A motorised slide carries a plate of cell culture that may leak. Its screw and rails need a cover against drips and dust.

Heights are from the slide's underside, lengths from mid-travel. Two end blocks, 52 mm wide, have their inner faces at ±82. Each has an M3 thread in both flanks, at ±87 and height 33. One block is 44.5 high, the other higher. Between them travels a nut, 29 wide, with its top at 42.

The slide's table is up to 89 wide and lies between heights 17 and 24. It must pass out at both sides along the whole 164 mm; the bed's own walls end at 16. Supports stand on the table from 30.5 mm off the centreline, and what they carry passes over at height 46. One support is long and also passes the flank of an end block, 30.5 mm off the centreline.

The cover bears no load. It meets 70% ethanol and comes off with hand tools. We need 200 a year.

The roof has to fit in the 4 mm between the nut and the load that passes above. Sheet of 1.5 mm with its underside at height 43 leaves 1 mm below and 1.5 mm above.

A channel with two folds does the rest. Its skirts end at height 25, 1 mm above the table, so the slot is no taller than it must be. Their outer faces lie 27.75 mm off the centreline, 2.75 mm clear of the moving supports.

I laser cut and fold it from 5052-H32, which takes an inside radius equal to its thickness. At 200 a year that needs no tooling of its own. Black anodising protects it from wiping.

The channel is 52.5 mm wide inside, 0.5 mm more than the 52 mm blocks. Folding holds that width to about ±0.3 mm, so with only 0.04 mm to spare many covers wouldn't go on. At 52.5 mm the narrowest still has 0.2 mm. The screws draw the tabs in, and the skirts stay at least 2.6 mm clear of the supports. The roof is 163.4 mm long, which leaves 0.3 mm at each block. Four tabs run 10 mm past the blocks' faces, with 3.4 mm holes for M3 screws. They start below the bend, so they stay flat. The screws must have button heads: these are 1.65 mm high and, with the tabs drawn in, clear the long support by 1.3 mm, where a cap head, 3 mm high, would rub on it.

The model, in build123d:

```python
"""Slide cover. A channel over screw and rails, with a tab on the flank of each block; y runs along the slide, and the origin is under the middle of its roof."""

from build123d import *

TRAVEL = 120
AXIS_Z = 33
TABLE_L = 44
BLOCK_X = (TRAVEL + TABLE_L) / 2
BLOCK_W = 52
END_TOP = 11.5
HOOD_T = 1.5
HOOD_SKIRT = 19.5
HOOD_TAB = 10
HOOD_TAB_H = 15
HOOD_SCREW = 5
HOOD_GAP = 0.3
HOOD_Z, HOOD_HALF = AXIS_Z + END_TOP - HOOD_T, BLOCK_W / 2 + 0.25  # folding holds the inside width to 0.3
CLEAR = {3: 3.4, 4: 4.5, 5: 5.5, 6: 6.6}
FLIP = Rot(180, 0, 0)
TO_X = Rot(0, 90, 0)


def span(x, y, z):
    """A box between pairs of limits."""
    return Solid.make_box(x[1] - x[0], y[1] - y[0], z[1] - z[0], Plane((x[0], y[0], z[0])))


def bore(d, depth):
    """A flat-bottomed hole along -z."""
    return Solid.make_cylinder(d / 2, depth, Plane(FLIP))


def cut(tool, places):
    """Takes the tool out of the part that is being built, at each place."""
    add([place * tool for place in places], mode=Mode.SUBTRACT)


HOOD_L, HOOD_LEGS = 2 * (BLOCK_X - HOOD_GAP), [(HOOD_HALF - HOOD_T, -90), (HOOD_SKIRT - 2 * HOOD_T, 0)]


def bent(start, legs, t, r, width):
    """A strip along x from z = 0 to t, then bent up (+) or down (-): legs are (straight length, bend angle)."""
    with BuildPart() as strip:
        with BuildLine():
            point, way = Vector(start, 0, t / 2), Vector(1, 0, 0)
            for length, angle in legs:
                Line(point, point + way * length)
                point += way * length
                if angle:
                    centre = point + way.rotate(Axis.Y, -90 if angle > 0 else 90) * (r + t / 2)
                    end = centre + (point - centre).rotate(Axis.Y, -angle)
                    TangentArc(point, end, tangent=way)
                    point, way = end, way.rotate(Axis.Y, -angle)
        with BuildSketch(Plane.YZ.offset(start)):
            Rectangle(width, t, align=(Align.CENTER, Align.MIN))
        sweep()
    return strip.part


with BuildPart() as cover:
    add(bent(0, HOOD_LEGS, HOOD_T, HOOD_T, HOOD_L))
    add(span((HOOD_HALF, HOOD_HALF + HOOD_T), (-BLOCK_X - HOOD_TAB, BLOCK_X + HOOD_TAB), (HOOD_T - HOOD_SKIRT, HOOD_T - HOOD_SKIRT + HOOD_TAB_H)))
    cut(bore(CLEAR[3], HOOD_T), [Pos(HOOD_HALF + HOOD_T, s * (BLOCK_X + HOOD_SCREW), AXIS_Z - HOOD_Z) * TO_X for s in (-1, 1)])
    mirror(about=Plane.YZ)

result = cover.part
```
